The electronics of an indoor robot sit behind an opening in its back. Technicians open this cover for service; daily users find the power button and charging socket on it.

Datum: the middle of the opening, in the plane of the four post ends; x to the right as seen from behind, y up.

- Opening in the body: about 282 x 332 mm, round corners. The body's back is curved: at the opening's edge its surface is level with the datum plane in the middle of the bottom, and about 15 mm inside it in the middle of the top, 18 mm at the sides and 24 mm at the upper corners.
- Posts with M4 threads end at (±104, ±120).
- It carries an 80 mm fan inside at (0, 20), with holes 71.5 apart, which must clear up to 95 W of heat.
- Power button with an M19 barrel at (-40, -40); charging socket with an M20 thread at (40, -40).
- No finger may reach the fan.
- A visitor may lean on it with 80 N.
- 100 a year.

Everything this cover carries wants a flat seat, while its edge must disappear into the body. A dish does both: a flat crown that begins 26 mm inside the rim, and sides that run back into the opening with about 1.5 to 2 mm of gap. Only along the bottom, where the body comes out toward the crown's rounded edge, does the gap widen, from about 3 mm near the corners to about 5 mm in the middle.

I vacuum form it from ABS with a 2.2 mm wall, because a mould would not pay at a hundred a year. Holes are then milled and the cover is painted. It is about 28 mm deep, which stiffens the thin sheet, and its sides have the draft that forming needs.

The crown rests on the four posts and is held by M4 screws from outside. The fan blows out through 55 holes of 6 mm, and 66 more near the lower edge let fresh air in, so the inlet is the larger of the two. Holes of 6 mm keep fingers out. Button and socket get 19.2 and 20.2 mm holes, a slip fit on their threads.

CAD program (build123d, mm):

```python
"""Hatch. Its rim lies on z = 0 and the plane of the post ends on z = 26; z points out of the robot."""

import functools
import math
from build123d import *

BELLY_WALL = 2.2
HATCH_OUTLINE = [(0, -165), (70, -165), (118, -165), (140, -160), (140, -120), (140, 0), (140, 120), (140, 160), (118, 165), (70, 165), (0, 165)]
HATCH_ROWS = [(-3, 0, 0, 0), (5, 0.4, 0.4, 0.4), (13, 0.9, 0.9, 0.9), (20, 1.5, 1.5, 1.5), (25.5, 7, 7, 7), (27.8, 16, 16, 16), (28.2, 26, 26, 26)]
HATCH_SCREWS = [(x, y) for x in (-104, 104) for y in (-120, 120)]
FAN_AT = (0, 20)  # middle of the fan
FAN_PITCH = 71.5
FAN_VENTS = [(FAN_AT[0] + 9 * (i + j % 2 / 2), FAN_AT[1] + 8 * j) for j in range(-4, 5) for i in range(-4, 5) if math.hypot(9 * (i + j % 2 / 2), 8 * j) < 35]
AIR_INLETS = [(9 * (i + j % 2 / 2), 8 * j - 130) for j in range(4) for i in range(-8, 9 - j % 2)]
VENT_D = 6
POWER_BUTTON_AT = (-40, -40)
CHARGE_SOCKET_AT = (40, -40)
PANEL_PART_D = 19
PANEL_PART_HOLE = PANEL_PART_D + 0.2
CHARGE_SOCKET_D = 20  # GX20: M20 x 1
CHARGE_SOCKET_HOLE = CHARGE_SOCKET_D + 0.2
CLEAR = {3: 3.4, 4: 4.5, 5: 5.5, 6: 6.6, 8: 9}  # holes for screws, ISO 273 medium


def spline(rows, t):
    """The row at t (0 to 1) on the cubic B-spline that the rows control."""
    n = len(rows) - 3
    k = min(max(int(t * n), 0), n - 1)
    knots = [0, 0, 0, *range(n + 1), n, n, n]
    d = list(rows[k:k + 4])
    for level in (1, 2, 3):
        for j in range(3, level - 1, -1):
            a = (t * n - knots[j + k]) / (knots[j + k + 4 - level] - knots[j + k])
            d[j] = [(1 - a) * p + a * q for p, q in zip(d[j - 1], d[j])]
    return d[3]


def loop(points, u):
    """The point at u (0 to 1) on the closed B-spline that the points control."""
    k, f = divmod(u * len(points), 1)
    weights = ((1 - f) ** 3, 3 * f ** 3 - 6 * f * f + 4, -3 * f ** 3 + 3 * f * f + 3 * f + 1, f ** 3)
    return [sum(w * points[(int(k) + i - 1) % len(points)][c] for i, w in enumerate(weights)) / 6 for c in (0, 1)]


def both_sides(half):
    """A whole outline from its right half, which begins and ends on the middle line."""
    return half + [(-x, y) for x, y in half[-2:0:-1]]


def on_skin(point, u, t, inset=0.0):
    """The place on a skin, or inset under it, and the outward normal there."""
    step = 1e-4
    normal = (point(u + step, t) - point(u - step, t)).cross(point(u, t + step) - point(u, t - step)).normalized()
    return point(u, t) - normal * inset, normal


def loft_skin(point, inset, around, along, closed=True, slope=0.0):
    """The solid inside a skin that rises along z, lofted through its rings; its top rises along y by slope."""
    rings = []
    for i in range(along + 1):
        ring = [on_skin(point, k / around, i / along, inset)[0] for k in range(around + (not closed))]
        if i in (0, along):
            rise = slope * i / along
            level = sum(p.Z - rise * p.Y for p in ring) / len(ring)
            ring = [Vector(p.X, p.Y, level + rise * p.Y) for p in ring]
        curve = Edge.make_spline(ring, periodic=closed, parameters=list(range(around + 1)))
        rings.append(Wire([curve] if closed else [curve, Edge.make_line(ring[-1], ring[0])]))
    return Solid.make_loft(rings)


def dish_point(outline, rows):
    points = both_sides(outline)
    wide, low, top = max(x for x, _ in outline), outline[0][1], outline[-1][1]

    def point(u, t):
        height, side, above, below = spline(rows, t)
        x, y = loop(points, u)
        return Vector(x * (1 - side / wide), low + below + (y - low) * (1 - (above + below) / (top - low)), height)
    return point


def dish(outline, rows, inset=0.0):
    """A dished cover as a solid: it starts a little under its rim, which belongs on z = 0, and its flat crown lies at the last row."""
    return loft_skin(dish_point(outline, rows), inset, 3 * len(both_sides(outline)), 30)


def circles(points, d, plane=Plane.XY):
    with BuildSketch(plane) as sketch:
        with Locations(*points):
            Circle(d / 2)
    return sketch.sketch


def shifted(points, *origins):
    return [(x + u, y + v) for u, v in origins for x, y in points]


def corners(width, height):
    return [(x * width / 2, y * height / 2) for x in (-1, 1) for y in (-1, 1)]


def dished_cover(outline, rows, wall):
    with BuildPart() as cover:
        add(dish(outline, rows))
        split(bisect_by=Plane.XY)
        add(dish(outline, rows, wall), mode=Mode.SUBTRACT)
    return cover.part


FAN_SCREWS = shifted(corners(FAN_PITCH, FAN_PITCH), FAN_AT)


@functools.cache
def make_hatch():
    with BuildPart() as hatch:
        add(dished_cover(HATCH_OUTLINE, HATCH_ROWS, BELLY_WALL))
        with BuildSketch():
            add(circles(FAN_VENTS + AIR_INLETS, VENT_D))
            add(circles(HATCH_SCREWS + FAN_SCREWS, CLEAR[4]))
            add(circles([POWER_BUTTON_AT], PANEL_PART_HOLE))
            add(circles([CHARGE_SOCKET_AT], CHARGE_SOCKET_HOLE))
        extrude(amount=40, mode=Mode.SUBTRACT)
    return hatch.part


result = make_hatch()
```
